This housing sits in the load path of a rope-hung lifting tool and holds its control electronics; 1.4 kN passes from top to bottom. From the rope's axis, a swivel stands on top with a 60 mm spigot, 3 mm long, and four M6 screws on 76 × 56 mm. Below hangs a stem's collar with a 40 mm spigot, 3 mm long, and four M5 screws on a 43 mm square. Inside go a 96 × 38 mm circuit board, a display and a stop button 47 mm deep, reached from separate front and rear panels. Each flank carries a key case, 18 mm forward of the axis, with two M4 screws 20 mm apart in height and a lead between them. Forty a year, indoors.

Load and electronics share this piece, so I make it one solid frame, open at front and back: 6061 milled from a block of 128 × 67 × 114 mm. A room of 114 × 42 mm runs right through. Its 10 mm corners let a stout cutter work in halfway from each end.

Top and bottom are 12.5 mm thick, the sides 7 mm. Taken as a simple beam at the 60 mm pilot bore, the top sees 1,400 × 114 / 4 over 50 × 12.5² / 6, about 31 MPa. The same thickness gives the M6 and M5 threads their length.

The pilot bores set swivel and stem in line, and also let the load cell's lead and the stem's nut in. The front has a 4 mm recess that hides the panel's edge. Four M4 threads at each end hold the panels. Each flank has two M4 threads and a 6 mm hole for the lead. Anodised.

CAD program (build123d, mm):

```python
"""Head."""

from build123d import *

G18 = 9.73  # pipe thread G1/8
PITCH = {3: 0.5, 4: 0.7, 5: 0.8, 6: 1, 8: 1.25, 10: 1.5, 12: 1.5, 16: 1.5, 20: 1.5, 24: 1.5, G18: 0.907}  # fine threads from M12 up
LEAD = 0.5  # lead-in chamfer
HEAD_W = 128
HEAD_H = 67
HEAD_FRONT = -68
HEAD_BACK = 46
HEAD_ROOM, HEAD_ROOM_R, HEAD_RIM, HEAD_RECESS, HEAD_RECESS_R = (114, 42), 10, 3, 4, 3.5
HEAD_SCREWS = [(x, z) for x in (-54, 54) for z in (-25.5, 25.5)]
COLLAR_PILOT = 40
COLLAR_SCREW = 21.5
KEYPAD_Y = -18
KEYPAD_HOLE = 10
SWIVEL_PILOT = 60
SWIVEL_SCREWS = [(x, y) for x in (-38, 38) for y in (-28, 28)]
DOWN = (Align.CENTER, Align.CENTER, Align.MAX)
CUT = Mode.SUBTRACT
BACK = (0, 1, 0)
FRONT = (0, -1, 0)
BELOW = (0, 0, -1)
SIDES = (-1, 1)


def seat(point, normal, x_dir=None):
    """A place on a face: its z points out of the face."""
    return Plane(point, x_dir=x_dir, z_dir=normal).location


def facing(normal, *points):
    return Locations(*[seat(p, normal) for p in points])


def square(x, y):
    """Four points, x by y apart."""
    return [(i * x / 2, j * y / 2) for i in SIDES for j in SIDES]


def bore(d, depth, lead=0.0):
    """A hole down from each current location, with a lead-in at its mouth."""
    Cylinder(d / 2, depth, align=DOWN, mode=CUT)
    if lead:
        Cone(d / 2, d / 2 + lead, lead, align=DOWN, mode=CUT)


def tapped(d, depth):
    """A blind thread, and the tap drill's hole three pitches deeper."""
    bore(d, depth)
    bore(round(d - PITCH[d] + 0.01, 1), depth + 3 * PITCH[d])


with BuildPart() as head:
    with BuildSketch(Plane.XZ.offset(-HEAD_BACK)):
        RectangleRounded(HEAD_W, HEAD_H, 6)
        RectangleRounded(*HEAD_ROOM, HEAD_ROOM_R, mode=CUT)
    extrude(amount=HEAD_BACK - HEAD_FRONT)
    with BuildSketch(Plane.XZ.offset(-HEAD_FRONT)):
        RectangleRounded(HEAD_W - 2 * HEAD_RIM, HEAD_H - 2 * HEAD_RIM, HEAD_RECESS_R)
    extrude(amount=-HEAD_RECESS, mode=CUT)
    for way, y in ((FRONT, HEAD_FRONT + HEAD_RECESS), (BACK, HEAD_BACK)):
        with facing(way, *[(x, y, z) for x, z in HEAD_SCREWS]):
            tapped(4, 10)
    with Locations((0, 0, HEAD_H / 2)):
        bore(SWIVEL_PILOT, 20, LEAD)
        with Locations(*SWIVEL_SCREWS):
            bore(6, 20)
    with facing(BELOW, (0, 0, -HEAD_H / 2)):
        bore(COLLAR_PILOT, 20, LEAD)
        with Locations(*square(2 * COLLAR_SCREW, 2 * COLLAR_SCREW)):
            bore(5, 20)
    for s in SIDES:
        with facing((s, 0, 0), *[(s * HEAD_W / 2, KEYPAD_Y, z * KEYPAD_HOLE) for z in SIDES]):
            bore(4, 12)
        with facing((s, 0, 0), (s * HEAD_W / 2, KEYPAD_Y, 0)):
            bore(6, 12)  # the side key's lead

result = head.part
```
